- Leads water from a pipe bend to a turbine's nozzle, and guides the rod of the spear that sets the flow.
- Datum: the joint with the nozzle; distances run upstream.
- Nozzle: 300 mm outside, bore 224, spigot 235.9 × 5, twelve M12 screws on 275.
- Casing: seat bored 304, face at 211 mm, sixteen M20 threads on 430. The bolts come through from the bend.
- Bend: flange 485, face at 237 mm, bore 301, centring recess 330 × 5, O-ring 350 × 5.
- Rod: 50 mm, on the axis, in a bush 60 × 50 long that a retaining ring of 2 mm keeps in.
- The spear's rear end comes as far as 135 mm.
- Water: 310 l/s, swirling after the bend, sandy, up to 16 bar.
- Rod and nozzle must share one axis.
- 40 a year.

The body is a pressure pipe, a flange and a rod guide in one. Vanes inside a narrowing pipe are awkward to mould or weld, so it is cast in steel from a foam pattern, which needs no draft. Spigots and guide seat are then turned on one axis, so that the spear meets the nozzle centrally.

The waterway narrows from 301 to 224 mm. The wall is about 15 mm; at 16 bar it sees roughly 1.6 × 137 / 14.6 = 15 MPa.

Four vanes, 12 mm thick and 72 long, carry the guide and take the swirl out of the water. Their noses are round and their tails tapered. The guide's boss starts at 145 mm, 10 mm clear of the fully open spear. A groove in front of the bush takes its retaining ring.

A 303.9 mm spigot centres the body in the casing. The 26 mm flange is clamped between casing and bend by the same sixteen bolts, and its rear face has the O-ring's groove and a 4 mm centring spigot.

CAD program (build123d, mm):

```python
"""Nozzle body. Carries the nozzle at z = 0, and the rod's front guide."""

from math import cos, radians, sin
from build123d import *

SPIGOT = 0.1
HARD_CORNER = 0.8
MOUTH_AT = 330
NOZZLE_L = 90
NOZZLE_R = 150
NOZZLE_BORE_R = 112
NOZZLE_CIRCLE = 275
NOZZLE_SCREWS = 12
NOZZLE_SPIGOT_R = 118
NOZZLE_TAP_L = 20
VANE = (12, 72)
GUIDE_R = 42
BODY_RING = 350
RING_GROOVE = (6.5, 4)
COLLAR_FACE = 631
COLLAR_BORE = 304
BEND_AT = 657
BEND_SPIGOT_D, BEND_SPIGOT_L = 330, 4  # lines up the rod's bush with a second one in the bend
FLANGE_D = 485
FLANGE_CIRCLE = 430
FLANGE_HOLES = 16
PIPE_D = 325
PIPE_T = 12
ROD_D = 50
ROD_BUSH = (50, 60, 50)
ROD_WAY_D = ROD_D + 4
GUIDE_AT = 565
GUIDE_BUSH_IN, GUIDE_RING, GUIDE_GROOVE_W = 7, (54, 63, 2), 2.15  # a ring keeps the wet bush in; groove to DIN 472
BODY_FLANGE, BODY_L, BODY_GUIDE = [station - MOUTH_AT - NOZZLE_L for station in (COLLAR_FACE, BEND_AT, GUIDE_AT)]
BODY_WAIST = [(NOZZLE_R, 32), (131, 45, 10), (146, BODY_FLANGE - 36), ((COLLAR_BORE - SPIGOT) / 2, BODY_FLANGE - 30)]
BODY_END, BODY_BUSH = BODY_L + BEND_SPIGOT_L, BODY_GUIDE + GUIDE_BUSH_IN
BODY_WATERWAY = [(PIPE_D / 2 - PIPE_T, BODY_END), (133, BODY_FLANGE - 10, 60), (NOZZLE_BORE_R, 6)]
CLEARANCE = {4: 4.3, 5: 5.5, 6: 6.6, 8: 9, 10: 11, 12: 13.5, 16: 17.5, 20: 22}
UP_FROM = (Align.CENTER, Align.CENTER, Align.MIN)


def polar(r, angle):
    return r * cos(radians(angle)), r * sin(radians(angle))


def circle_of(d, count, start=None):
    """Places on a bolt circle, astride the centre lines unless a start angle is given."""
    return [polar(d / 2, (180 / count if start is None else start) + k * 360 / count) for k in range(count)]


def outline(points, plane=Plane.XY):
    """A closed sketch through points; a third number rounds that corner, or chamfers it if it is negative."""
    with BuildSketch(plane) as sketch:
        Polygon(*[p[:2] for p in points], align=None)
        for x, y, size in (p for p in points if any(p[2:])):
            (fillet if size > 0 else chamfer)(sketch.vertices().sort_by_distance((x, y, 0))[0], abs(size))
    return sketch.sketch


def turned(*points, mode=Mode.ADD):
    """Revolves a half section of (radius, z) points about Z."""
    revolve(outline(points, Plane.XZ), Axis.Z, mode=mode)


def rounds(places, d, start, end, plane=Plane.XY, mode=Mode.ADD):
    """Cylinders at places on a plane, from start to end along its normal."""
    with Locations(*[plane.location * Pos(x, y, min(start, end)) for x, y in places]):
        Cylinder(d / 2, abs(end - start), align=UP_FROM, mode=mode)


def holes(places, d, start, end, plane=Plane.XY):
    rounds(places, d, start, end, plane, Mode.SUBTRACT)


def seat(places, d, mouth, floor, lead=1, corner=0):
    """Bores along Z from their mouth to their floor, with a lead-in."""
    inward = lead if floor > mouth else -lead
    with BuildPart(mode=Mode.PRIVATE) as bore:
        turned((0, mouth), (d / 2 + lead, mouth), (d / 2, mouth + inward), (d / 2, floor, corner), (0, floor))
    with Locations(*places):
        add(bore.part, mode=Mode.SUBTRACT)


CENTRE = [(0, 0)]
INJECTOR_HOLES = circle_of(FLANGE_CIRCLE, FLANGE_HOLES, 0)


def ring_groove(bore, face):
    """The section of an O-ring's groove in a face that looks toward +Z."""
    wide, deep = RING_GROOVE
    return [(bore / 2, face), (bore / 2, face - deep, HARD_CORNER), (bore / 2 + wide, face - deep, HARD_CORNER), (bore / 2 + wide, face)]


def rod_guide():
    """A boss on four vanes, which straighten the flow; they have round noses and tapered tails"""
    half, tail = VANE[0] / 2, BODY_GUIDE + 5
    nose = tail + VANE[1]
    flank = [(3, tail), (half, tail + 25), (half, nose, half - 1)]
    with BuildPart() as guide:
        for plane in (Plane.XZ, Plane.YZ):
            extrude(outline(flank + [(-x, *rest) for x, *rest in flank[::-1]], plane), NOZZLE_R + 5, both=True)
        turned((0, tail), (134, tail), (NOZZLE_R, nose), (0, nose), mode=Mode.INTERSECT)
        turned((0, BODY_GUIDE), (GUIDE_R, BODY_GUIDE, 4), (GUIDE_R, BODY_L - 5, 8), (0, BODY_L - 5))
    return guide.part


spigot, bend_spigot, recess = BODY_WAIST[-1][0], (BEND_SPIGOT_D - SPIGOT) / 2, BODY_WATERWAY[-1][1]
with BuildPart() as body:
    turned((NOZZLE_SPIGOT_R, recess), (NOZZLE_SPIGOT_R, 0, -0.5), (NOZZLE_R, 0, -2), *BODY_WAIST, (spigot, BODY_FLANGE, 1),
           (FLANGE_D / 2, BODY_FLANGE, 2), (FLANGE_D / 2, BODY_L, 2), (bend_spigot, BODY_L), (bend_spigot, BODY_END, -1), *BODY_WATERWAY)
    add(rod_guide())
    holes(CENTRE, ROD_WAY_D, BODY_GUIDE, BODY_L)
    seat(CENTRE, ROD_BUSH[1], BODY_GUIDE, BODY_BUSH + ROD_BUSH[2])
    holes(CENTRE, GUIDE_RING[1], BODY_BUSH - GUIDE_GROOVE_W, BODY_BUSH)
    turned(*ring_groove(BODY_RING, BODY_L), mode=Mode.SUBTRACT)
    holes(circle_of(NOZZLE_CIRCLE, NOZZLE_SCREWS), 12, 0, NOZZLE_TAP_L)
    holes(INJECTOR_HOLES, CLEARANCE[20], BODY_FLANGE, BODY_L)

result = body.part
```
